This is the lifting surface of the right wing of an 11.5 g flapping flyer. Axes from the hinge axis: u outward, v forward, w up from the flat leading strip.

- Area at least 80 cm², mass at most 0.3 g, tip within u 200.
- Glued under a curved arm about 1.8 mm wide, through (11, 0.8), (17.5, 3.6), (24, 6.4) and (29.5, 7.6).
- Taped to a 0.6 mm spar whose line starts at (35.5, 7.8) and sweeps back 2°, from 16 to 143 mm along it.
- A 2.0 mm sleeve covers the first 10 mm of that line and must stay free. The spar's sheath, 1.2 mm in diameter, comes out of it and ends at 14.1 mm; the film passes behind that too.
- The rear corner goes over a 2.4 mm ball and sits round its neck at (0.4, −70.8), w 22.9, with 3.8 mm of slack. A separate tab grips the ball.
- A leg wire falls from 6 mm outboard, 6 behind and 8 below the hinge; the wing beats from 30° up to 25° down.
- 16 beats a second.
- 20,000 a year.

Mass decides the film: about 95 cm² of PET, 0.02 mm thick, weighs 9,500 × 0.02 × 0.00138 = 0.26 g. A laser cuts the outline without a die and without dragging so thin a sheet.

The rear corner has to reach the ball's neck, 22.9 mm above the leading strip. The film is therefore rolled to a radius of 106 mm through 34°, behind a line slanted 15° to the span, and runs flat from there to the corner. The hollow is on top, the reverse of a lifting camber: the curve serves the corner and does not help lift.

The chord is nearly 80 mm at the root and runs out to a tip at u 181. The front edge laps the curved arm, then drops behind the sleeve to leave 0.5 mm, and returns to the spar beyond the sheath. The inner edge is hollowed to pass the leg. The slot at the corner is 2.6 mm wide, so the ball goes through freely, and it has the 3.8 mm of travel that the slack asks for.

The part in build123d (millimetres):

```python
"""Right film. Cambered as it hangs between spar and ball."""

from math import cos, radians, sin, tan
from build123d import *

END_PLAY = 0.1
HINGE_X = 9
DIHEDRAL = 30
TWIST = 20
NECK_ROWS = [(6, 0, 1.9, 2.1), (11, 0.8, 1.9, 2.1), (17.5, 3.6, 1.8, 2), (24, 6.4, 1.7, 1.8), (29.5, 7.6, 1.7, 1.7), (34, 7.8, 1.6, 1.5)]   # u, v, width, height
SPAR_U, SPAR_V, SPAR_SWEEP = 35.5, 7.8, 2
SPAR_D = 0.6
SWELL_L = 3.5
SPIGOT_L = 4
SHEATH_L = 10
SHEATH_START = SPIGOT_L + END_PLAY
FILM_T = 0.02
CAMBER_V, CAMBER_SWEEP, CAMBER_R, CAMBER_ANGLE = -2, 15, 106, 34
TRAILING_EDGE = [(181, 2.9), (176, -6), (165, -19), (150, -31), (130, -40), (105, -47.5), (80, -55), (55, -62.5), (31, -71.5), (13, -76), (-5.2, -75.3)]
INNER_EDGE = [(-1.7, -69), (3.5, -59), (9, -42), (13.5, -22), (14, -9), (8, 0.8)]     # hollowed to pass the leg
BUTTON_TRAVEL = 3.8
BUTTON_SKEW = 15
FILM_HOLE = 2.6                                  # the ball passes the film itself freely
BAR_Y = -74
BALL_X = 11.2
WING = Rot(TWIST, 0, 0) * Pos(0, 0, -1)                              # on its lever
CAMBER = Pos(0, CAMBER_V) * Rot(0, 0, -CAMBER_SWEEP)                 # the film curls up behind this line
CORNER = CAMBER * Pos(0, -CAMBER_R * sin(radians(CAMBER_ANGLE)), CAMBER_R * (1 - cos(radians(CAMBER_ANGLE)))) * Rot(-CAMBER_ANGLE, 0, 0)


def lever_place(side):
    return Pos(side * HINGE_X, 0, 0) * Rot(0, -side * DIHEDRAL, 0)


def button_hole():
    """Where the steering ball's neck passes through the film's flat rear corner; x runs back along the buttonhole."""
    flat = Plane(lever_place(1) * WING * CORNER)
    return CORNER * Pos(flat.to_local_coords(flat.intersect(Axis((BALL_X, BAR_Y, 0), (0, 0, 1))))) * Rot(0, 0, -90 - BUTTON_SKEW)


HOLE = button_hole()


def wing_outline():
    """The film seen square to its leading strip. It laps the gooseneck and the spar, and passes behind the sleeve."""
    def by_spar(along, ahead):
        return SPAR_U + along, SPAR_V - along * tan(radians(SPAR_SWEEP)) + ahead

    clear = SHEATH_START + SHEATH_L + 0.8
    with BuildSketch() as outline:
        with BuildLine():
            Spline(TRAILING_EDGE)
            Line(TRAILING_EDGE[-1], INNER_EDGE[0])
            Spline(INNER_EDGE)
            lap = [(u, v + width / 2 - 0.2) for u, v, width, _ in NECK_ROWS[1:-2]]
            Spline(INNER_EDGE[-1], *lap, by_spar(-SWELL_L - 1.3, 0.5))
            Polyline(by_spar(-SWELL_L - 1.3, 0.5), by_spar(-SWELL_L, -1.5), by_spar(clear - 0.5, -1.5), by_spar(clear + 0.5, SPAR_D / 2), TRAILING_EDGE[0])
        make_face()
    return outline.sketch


outline = wing_outline()
with BuildPart() as film:
    with BuildSketch(Plane(CAMBER * Plane.YZ.location)):
        with BuildLine():
            for r in (CAMBER_R, CAMBER_R + FILM_T):
                bow = CenterArc((0, CAMBER_R), r, -90, -CAMBER_ANGLE)
                PolarLine(bow @ 0, 70, 0)
                PolarLine(bow @ 1, 25, 180 - CAMBER_ANGLE)
            Line((70, 0), (70, -FILM_T))
            Line(*vertices().sort_by(Axis.X)[:2])
        make_face()
    extrude(amount=200, both=True)
    extrude(outline, amount=50, both=True, mode=Mode.INTERSECT)
    with BuildSketch(Plane(HOLE)):
        SlotCenterPoint((BUTTON_TRAVEL / 2, 0), (0, 0), FILM_HOLE)
    extrude(amount=1, both=True, mode=Mode.SUBTRACT)

result = film.part
```
